This is the lid over a drone's battery, opened by hand before and after every flight; 100 are needed a year. It lies flush in a curved fuselage of ASA, a plastic that grows by about 0.09 mm per metre and kelvin. With x aft from the nose and z up from the ground, its opening has side-view corners (68,181), (308,215), (331,295) and (35,295), rounded by 12 mm.

A fixed rim reaches 5 mm into the opening. Foam tape 4 mm wide and 2 mm thick sits on it, 2.6 mm below the outer surface, and seals when squeezed by 30%. The rim's underside is 3.9 mm down. Its rear carries two M2.5 threaded inserts at x 301, 61° up from either side, with their tops 2 mm below the surface; hand knobs with 6 mm collars screw in there, each on a rubber sealing washer of the same width. Nothing is provided at the front but the rim's edge. Air suction in cruise is about 13 N, and the lid stands in full sun.

Two knobs at the rear leave the front and the sides to be held by shape alone. A row of 21 tongues, each 6 mm wide, slides 3 mm under the rim: five round the front edge and eight along each lower one. The upper face of each is a ramp that rises from 5.3 mm below the surface at its tip to 3.9 mm, the rim's underside, at the rim's edge. So pushing the lid forward and down draws its front and sides onto the foam.

The lid is sintered PA12, because tongues, double curve and bosses come out in one piece without a tool; it is painted but for its seats and ramps. The wall is 1.2 mm. That leaves 1.4 mm above the rim for the 2 mm tape, the 30% squeeze asked for, wherever the lid is held down. A gap of 0.4 mm runs all round for paint and growth in the sun.

At each knob an 8 mm boss thickens the wall to reach 2 mm down, where it lands on the insert. The knob then clamps solid material and can't dish the lid. The boss also stands 0.2 mm proud, as a flat seat. Its hole is 2.9 mm for the M2.5 shank.

With a tongue at the crest alone, the sides wouldn't seal. Soft closed-cell tape, squeezed by 30%, pushes back with about 0.05 N per mm of edge. Even beside the knobs some 60 mm of free 1.2 mm wall would give way by the full 0.6 mm at about 0.002 N/mm. The tongues stand about 30 mm apart, with 24 mm of free edge between them. The wall runs on over them, so a strip of it only 10 mm wide bows by 0.05 × 24⁴ / (384 × 1700 × 1.44) = 0.02 mm.

The ramps fall by 1.4 mm in 3 mm, or 25°. Toward the rear the sides lean 22° from upright and the lid lifts almost straight up, so 1.2 mm in 3 mm would bind there. A gentler ramp, 1.6 mm in 6.5 mm from a tip 5.1 mm down, would still lie 4.4 mm down at the rim's edge, and give back 0.5 mm of the 0.6 mm squeeze.

A ramp also pushes the side back up, with 0.47 of the tape's force. Friction holds it, at about 0.3 on the rim and 0.5 on the tape. Over 240 mm that leaves some 4 N a side. The rear edge needs 3.5 N of it: between the last tongue and the knob it curves at about 70 mm radius, and takes the tape's push as a pull along itself.

In cruise the suction adds up to 6.5 N a side, more than friction has left. The side wall carries that in its own plane to the knobs and the front tongues. A strip of it 50 mm deep rises at mid-length by 5 × 6.5 × 240³ / (384 × 1700 × 12500) = 0.06 mm, which the tape doesn't notice.

CAD program (CadQuery, mm):

```python
"""Nose hatch."""

import math
import cadquery as cq

SKIN = 1.2
PANEL_GAP = 0.4
CLEAR = {2: 2.4, 2.2: 2.5, 2.5: 2.9, 3: 3.4, 4: 4.5}
HULL = [  # x, half width, top, bottom, fullness of the section
    (0, 0, 140, 140, 2.1), (8, 26, 164, 121, 2.1), (25, 44, 185, 108, 2.1), (60, 63, 208, 96, 2.2), (120, 79, 234, 85, 2.3),
    (200, 88, 254, 80, 2.4), (320, 93, 267, 77, 2.5), (450, 92, 271, 78, 2.6), (600, 86, 265, 89, 2.7), (750, 69, 257, 114, 2.7),
    (900, 51, 251, 146, 2.8), (1050, 35, 246, 175, 2.8), (1160, 28, 245, 190, 2.5), (1255, 23, 244, 198, 2.0)]
TAIL_X = HULL[-1][0]
NOSE_HATCH = ((68, 181), (308, 215), (331, 295), (35, 295))  # openings as seen from the side: x, z
OPENING_ROUND = 12
FRAME_LAP = 7
FRAME_LIP = 5  # the rim's reach into the opening
FRAME_BACK = 3.9  # depth of the rim's underside
NOSE_KNOB = (301, 61)
NOSE_TONGUES = ((70, 50), range(85, 289, 29))  # beside the one at the crest: angles along the front edge, x along the lower edges
TONGUE_RAMP = (3, 1.4)  # reach under the rim, and fall toward the tip
TONGUE_WIDTH = 6
KNOB_D = 6
KNOB_THREAD = 2.5
KNOB_SEAT = 2
KNOB_PAD = 0.2


def blend(rows, at):
    """The row at a place between the given ones, on smooth curves that never overshoot them."""
    k = min(max(sum(r[0] <= at for r in rows) - 1, 0), len(rows) - 2)
    step = rows[k + 1][0] - rows[k][0]
    t = (at - rows[k][0]) / step

    def slope(j, i):
        near = [(rows[m + 1][i] - rows[m][i]) / (rows[m + 1][0] - rows[m][0]) for m in (j - 1, j) if 0 <= m < len(rows) - 1]
        return 2 * near[0] * near[-1] / (near[0] + near[-1]) if near[0] * near[-1] > 0 else 0

    return [(1 + 2 * t) * (1 - t) ** 2 * rows[k][i] + t * (1 - t) ** 2 * step * slope(k, i)
            + t * t * (3 - 2 * t) * rows[k + 1][i] + t * t * (t - 1) * step * slope(k + 1, i) for i in range(1, len(rows[0]))]


def solve(function, low, high):
    """Where a function changes its sign."""
    for _ in range(30):
        middle = (low + high) / 2
        low, high = (middle, high) if (function(middle) > 0) == (function(low) > 0) else (low, middle)
    return low


def closed_curve(points):
    edge = cq.Edge.makeSpline(points, periodic=True, parameters=list(range(len(points) + 1)))
    return cq.Wire.assembleEdges([edge])


def rod_z(place, d, z):
    return cq.Workplane(place).workplane(offset=z[0]).circle(d / 2).extrude(z[1] - z[0])


def other_side(place):
    """The left-hand place that matches a right-hand one."""
    flip = lambda v: cq.Vector(v.x, -v.y, v.z)
    return cq.Plane(flip(place.origin), flip(place.xDir), flip(place.zDir))


def both(*places):
    """Right-hand places, then their left-hand twins."""
    return [*places, *map(other_side, places)]


HULL_CURVES = [(math.sqrt(x), *rest) for x, *rest in HULL]


def hull_point(x, angle, inset=0.0):
    """A point of the fuselage and its outward normal; the angle runs from the right side over the top."""
    def skin(x, a):
        half, top, bottom, n = blend(HULL_CURVES, math.sqrt(x))
        cos, sin = math.cos(math.radians(a)), math.sin(math.radians(a))
        r = (abs(cos) ** n + abs(sin) ** n) ** (-1 / n)
        return cq.Vector(x, half * r * cos, (top + bottom) / 2 + (top - bottom) / 2 * r * sin)

    base = max(x - inset, 0.1)
    for _ in range(4 if inset else 1):
        point = skin(base, angle)
        normal = (skin(base, angle + 0.01) - point).cross(skin(base + 0.01, angle) - point).normalized()
        base = max(x + inset * normal.x, 0.1)
    point = point - normal * inset
    return cq.Vector(x, point.y, point.z), normal


def hull_ring(x, inset=0.0):
    return [hull_point(x, 10 * k - 90, inset)[0] for k in range(36)]


def on_hull(x, angle=90):
    """A place on the fuselage, with z along its normal and x aft."""
    point, normal = hull_point(x, angle)
    return cq.Plane(point, cq.Vector(1, 0, 0) - normal * normal.x, normal)


def hull_stations(inset=0.0):
    return [max(inset, 0) + 0.4, *(x for x in (TAIL_X * (k / 30) ** 1.7 for k in range(1, 31)) if x > 2 * inset)]


def hull(inset=0.0):
    """The fuselage as a solid, so far inside its surface."""
    rings = [closed_curve(hull_ring(x, inset)) for x in hull_stations(inset)]
    return cq.Workplane(obj=cq.Solid.makeLoft(rings))


def opening(outline, grow):
    """An opening as seen from the side, through the whole width."""
    return (
        cq.Workplane("XZ")
        .workplane(offset=-120)
        .polyline(outline)
        .close()
        .offset2D(grow, "intersection")
        .extrude(240)
        .edges("|Y")
        .fillet(OPENING_ROUND + grow)
    )


def knob_places(knob):
    return both(on_hull(*knob))


def under_rim(side, x=None, angle=None):
    """A place under the rim's inner edge, at that x or that angle, with z along the fuselage's normal and x into the opening."""
    (x0, z0), (x1, z1) = side
    inward = cq.Vector(z0 - z1, 0, x1 - x0).normalized()
    beyond = lambda at, a: (hull_point(at, a, FRAME_BACK)[0] - cq.Vector(x0, 0, z0)).dot(inward) - FRAME_LIP
    if angle is None:
        angle = solve(lambda a: beyond(x, a), 0, 80)
    else:
        x = solve(lambda at: beyond(at, angle), 50, 100)
    point, normal = hull_point(x, angle, FRAME_BACK)
    return cq.Plane(point, inward - normal * inward.dot(normal), normal)


def tongue_places(outline, angles, stations):
    """The crest, then the front and lower edges on both sides."""
    front, below = (outline[-1], outline[0]), (outline[0], outline[1])
    return [under_rim(front, angle=90), *both(*(under_rim(front, angle=a) for a in angles), *(under_rim(below, x=x) for x in stations))]


outline = NOSE_HATCH
knob = NOSE_KNOB
tongues = tongue_places(outline, *NOSE_TONGUES)

reach, fall = TONGUE_RAMP
room = hull(SKIN).intersect(opening(outline, FRAME_LAP))
for place in tongues:  # each ramp meets the rim's underside at its edge
    ramp = (
        cq.Workplane(place)
        .transformed(rotate=(90, 0, 0), offset=(0, TONGUE_WIDTH / 2, 0))
        .polyline([(-reach, -fall), (-reach, -fall - 1.7), (4, -fall - 1.7), (6, 5), (2, 5), (2, 2 * fall / reach)])
        .close()
        .extrude(TONGUE_WIDTH)
    )
    room = room.cut(ramp)

lid = hull().intersect(opening(outline, -PANEL_GAP)).cut(room)
for place in knob_places(knob):
    lid = lid.union(rod_z(place, KNOB_D + 2, (-KNOB_SEAT, KNOB_PAD)))
    lid = lid.cut(rod_z(place, CLEAR[KNOB_THREAD], (-5, 5)))

result = lid
```
